A balance bar on a snow rover turns on a 20 mm axle in two sealed 6004 bearings. One nut pulls bar, inner rings and spacers together with about 10 kN. Two identical pieces are wanted in that stack: one between the upper bearing and the bar, one between the lower bearing and the M16 nut.

Measured outward from each bearing's face, the housing's rim stands 2 mm proud, and bar and nut must clear that rim by at least 4 mm. The bar's underside may lie up to 10 mm from the bearing. The inner ring's face is 27 mm across, with a rubber seal just outside it that must not be touched. Wet snow reaches the upper piece. Four are needed a year.

A plain ring does both jobs. Its length is 7 mm: 2 for the rim and 5 of clearance.

The outside diameter is 26 mm, so the ring presses on the inner ring only and stays off the seal. The bore is 20.1 mm, to slide over the axle. Inside its chamfers the ring's face is 170 mm², and 10 kN gives 59 MPa. Under the nut, whose face is about 22.5 mm across, the contact is 61 mm² and the pressure 164 MPa, which stainless steel takes without yielding.

I choose 303 because it turns cleanly and needs no coating, which would wear or add thickness between clamped faces. It is turned in two set-ups, so both ends are faced, with 0.3 mm chamfers.

CAD program (OpenSCAD, mm):

```openscad
// Bar collar.

$fn = 96;

B6004 = [20, 42, 12];
COLLAR = [26, 7];

outside = COLLAR[0];
bore = B6004[0] + 0.1;
length = COLLAR[1];
edge = 0.3;

// The section of the collar, with all four corners chamfered.
module half_section() {
    polygon([
        [bore / 2, edge],
        [bore / 2 + edge, 0],
        [outside / 2 - edge, 0],
        [outside / 2, edge],
        [outside / 2, length - edge],
        [outside / 2 - edge, length],
        [bore / 2 + edge, length],
        [bore / 2, length - edge]
    ]);
}

rotate_extrude() half_section();
```
